Design the seal that moves in the cylinder of a hand-pressed lotion pump. Heights are from the underside of the rod's flange with the pump at rest.

- The rod is 7.4 mm across below its 10.6 mm flange. A 0.3 mm chamfer fills the corner between them, 8 mm across at the flange. At −5.5 mm it has a barb, 7.7 mm across, that must hold the seal.
- The moulded cylinder is 13.17 mm across at the datum and narrows downward by 0.0175 mm per mm. The stroke is 11 mm down.
- A spring, 10 mm outside and 8.2 mm inside, bears on the seal from below at −5.5 mm, with 7.6 N at rest and 18 N pressed. It must overcome the seal's friction.
- The seal holds about 1 bar below it on the way down, 11 bar if the spout is blocked, and suction on the way up. No air may pass.
- It also turns with the rod.
- Life is 5,000 presses in lotion or soap; 200,000 pieces a year.

The cylinder narrows by 0.1 mm a side over the stroke, so a stiff ring would either leak at the top or jam at the bottom. The seal is therefore moulded in LDPE with two thin flared lips. Pressure spreads the lower one and suction the upper one.

Each lip is 3.5 mm long and thins to 0.25 mm at its end. The bore bends it in by 0.11 mm at rest and 0.21 mm at full stroke. The body between the lips is 12.2 mm across and keeps at least 0.3 mm from the wall. Drag is estimated at 3 N at rest and 6 N pressed; the return must be tried on samples.

A 2 mm web takes the spring. The hub grips the rod by 0.1 mm a side only above the web, so that the lips keep their size. Its mouth opens to 8 mm at its end face, tapering from the grip over the top 0.3 mm, to make room for the chamfer under the rod's flange. A mouth 7.4 mm across would be stretched there by 0.3 mm a side or stand up to 0.3 mm low, off the barb.

The flare is too deep to strip from a plain ring, so mould splits form the waist. They stop short of the sealing edges and leave no flash there.

CAD program (FreeCAD, mm):

```python
"""Piston. Drawn as moulded. Pressure spreads its lower lip, and suction its upper one. Origin: the middle of its web."""

import FreeCAD as App
import Part
from FreeCAD import Vector
from math import radians, tan

WALL = 1.2
ROOT_R = 0.3
DRAFT_ANGLE = 0.5
DRAFT = tan(radians(DRAFT_ANGLE))
GRIP = 0.1  # interference a side of the sealing press fits
RIM_Z = 138.5
TOP_H = 9
BORE, STROKE = 13, 11  # sweeps 1.46 ml
GASKET_SQUEEZED = 1
CAP_TUBE_L = 16.1
STEM_END_D = 7.4
PISTON_D, PISTON_CUP, PISTON_WEB, HUB_D = 12.2, 10.7, 2, 9.4
LIP_L, LIP_T, LIP_TAPER, LIP_END = 3.5, 0.8, 1.5, 0.25  # each lip thins toward its end
LIP_LEAD, LIP_GRIP = 0.1, 0.11  # its sealing edge, which at rest the bore bends in by LIP_GRIP
HOUSING_Z = RIM_Z + GASKET_SQUEEZED  # underside of the cylinder's own flange, not the rod's
CAP_Z = HOUSING_Z + TOP_H  # top of the cylinder
STEM_Z = CAP_Z - CAP_TUBE_L  # upper stop
PISTON_Z = STEM_Z - WALL - LIP_L - PISTON_WEB / 2


def bore_at(z):
    """Radius of the pump bore at a height; it is nominal at mid-stroke."""
    return BORE / 2 + DRAFT * (z - PISTON_Z + STROKE / 2)


def lip_end(z):
    """Outer radius of a lip's end face, at a height above the piston's middle; the sealing edge lies just behind it."""
    return bore_at(PISTON_Z + z) + LIP_GRIP - LIP_LEAD / 2


hole, hub, waist, web = STEM_END_D / 2, HUB_D / 2, PISTON_D / 2, PISTON_WEB / 2
tip = web + LIP_L


def lip(way):
    """Corners (r, z) of the upper (1) or lower (-1) lip, from its root in the cup to the waist."""
    end = lip_end(way * tip)
    edge = end + LIP_LEAD / 2
    knee = edge - (edge - waist) * LIP_TAPER / LIP_L - LIP_T
    return [(PISTON_CUP / 2, way * web), (knee, way * (tip - LIP_TAPER)), (end - LIP_END, way * tip),
            (end, way * tip), (edge, way * (tip - LIP_LEAD)), (waist, way * web)]


# Hub: it grips the stem above the web, so that the lips keep their size.
# Its mouth makes room for the chamfer under the stem's flange, which is ROOT_R too
hub_corners = [(hole, -web), (hole, web), (hole - GRIP, web + ROOT_R), (hole - GRIP, tip - ROOT_R), (hole + ROOT_R, tip),
               (hub, tip), (hub + DRAFT * LIP_L, web)]

corners = [Vector(r, 0, z) for r, z in lip(1) + lip(-1)[::-1] + hub_corners]
profile = Part.Face(Part.makePolygon(corners + corners[:1]))
piston = profile.revolve(Vector(0, 0, 0), Vector(0, 0, 1), 360)

# Roots of the lips
roots = [e for e in piston.Edges
         if isinstance(e.Curve, Part.Circle) and abs(e.Curve.Radius - PISTON_CUP / 2) < 1e-4]
piston = piston.makeFillet(ROOT_R, roots)

result = piston
Part.show(result)
```
